Two long screws pull a cover plate, a washing head and a tubing bar together against soft seals. Users undo them by hand for cleaning. This part is the handle on each screw.

- Datum: screw axis, at the cover plate's front face; z points to the user.
- The screw is a plain 5 mm steel rod that ends at z 11 inside the handle. It passes the plate in a 5.5 mm hole.
- The handle presses directly on the plate: 600 N mm of torque, about 600 N of pull.
- It is turned about eleven times, with fingertips, often wet and gloved.
- Room: 32 mm across, up to z 15. The instrument's clear shield lifts straight up past the handles, and its inside passes at z 15.3.
- Salt buffer, detergent, 70% ethanol.
- Two per instrument, 1,000 a year.

Wet fingers slip on a round knob, so this one has three lobes, 13 mm to the tips and 10.5 mm at the waists, with rounded edges. It is 14 mm high.

Here the handle is also the screw's head. Its hub, 10.4 mm across, presses on the plate with 600 N over about 61 mm², or 10 MPa. That rules out a soft plastic, so I use glass-filled PA6, moulded over the rod.

The grip begins 7 mm above the plate, so fingertips get behind it. It is hollow round the hub, with 2 mm side walls and a 3 mm top, close to the hub's 2.7 mm, to keep shrinkage even.

The weak point is the hold on the rod. If the rod is plain, the whole pull hangs on 11 mm of moulded grip: 600 / 173 mm² = 3.5 MPa in shear. The torque adds 600 / (173 × 2.5) = 1.4 MPa. Nylon doesn't bond to smooth steel: only its shrinkage grips the rod, and that grip slackens as the nylon creeps and takes up water. So a plain rod gives no sure hold against pull or turning. I have therefore asked the rod's designer for a diamond knurl of 0.8 mm pitch, 5.4 mm over its points, from z 2 to z 10, and the hub is moulded into it. To slip, the nylon has to shear off round the points, over π × 5.4 × 8 = 136 mm². The pull puts 600 / 136 = 4.4 MPa on that and the torque 600 / (136 × 2.7) = 1.6 MPa, while wet glass-filled PA6 stands over 40 MPa at room temperature. The rod stays smooth below z 2, where the mould closes round it and the plate's hole begins. A pull and torque test must still confirm it, hot and wet.

The model, in FreeCAD:

```python
"""Star knob."""

import math

import FreeCAD as App
import Part
from FreeCAD import Vector

STAR_R = 13
STAR_H = 14
STAR_HOLD = 11
STAR_RIM = 7
TIE_D = 5
KNURL_D = 5.4
KNURL_Z = 2
KNURL_L = 8


def star(z, r):
    """Three lobes, r to their tips."""
    fillet = r - 10
    # The fillets' centres lie 10 from the axis and 12 from the centres of the dips
    angle = math.acos((10**2 + 19.5**2 - 12**2) / (2 * 10 * 19.5))
    centre = Vector(10 * math.cos(angle), -10 * math.sin(angle), 0)
    outward = centre * (1 / 10)
    to_dip = (Vector(19.5, 0, 0) - centre) * (1 / 12)
    corner = [
        centre + outward * fillet,
        centre + (outward + to_dip).normalize() * fillet,
        centre + to_dip * fillet,
    ]

    # Ends and midpoints of the arcs in turn: fillet, dip, fillet, lobe
    third = corner + [Vector(r - 2.5, 0, 0)]
    third += [Vector(p.x, -p.y, 0) for p in reversed(corner)]
    third += [Vector(r * math.cos(math.pi / 3), r * math.sin(math.pi / 3), 0)]
    points = [
        App.Rotation(Vector(0, 0, 1), 120 * i).multVec(p) + Vector(0, 0, z)
        for i in range(3)
        for p in third
    ]
    return Part.Wire([
        Part.Arc(points[i - 2], points[i - 1], points[i]).toShape()
        for i in range(0, len(points), 2)
    ])


# The knob's outside
outside = Part.makeLoft([star(STAR_RIM, STAR_R), star(STAR_H, STAR_R - 0.2)], True, True)
top_edges = [e for e in outside.Edges if e.CenterOfMass.z > STAR_H - 0.1]
outside = outside.makeFillet(2, top_edges)

# The room round its hub
hollow = Part.makeLoft([star(STAR_RIM, STAR_R - 2), star(STAR_HOLD, STAR_R - 2.1)], True, True)
hub = Part.makeCone(5.2, 5.5, STAR_HOLD)

tie_rod = Part.makeCylinder(TIE_D / 2, STAR_HOLD)

# The rod's knurl, drawn as a plain band over its points; the nylon fills the grooves between them
knurl = Part.makeCylinder(KNURL_D / 2, KNURL_L, Vector(0, 0, KNURL_Z))

knob = outside.cut(hollow).fuse(hub).removeSplitter().cut(tie_rod).cut(knurl)

result = knob
Part.show(result)
```
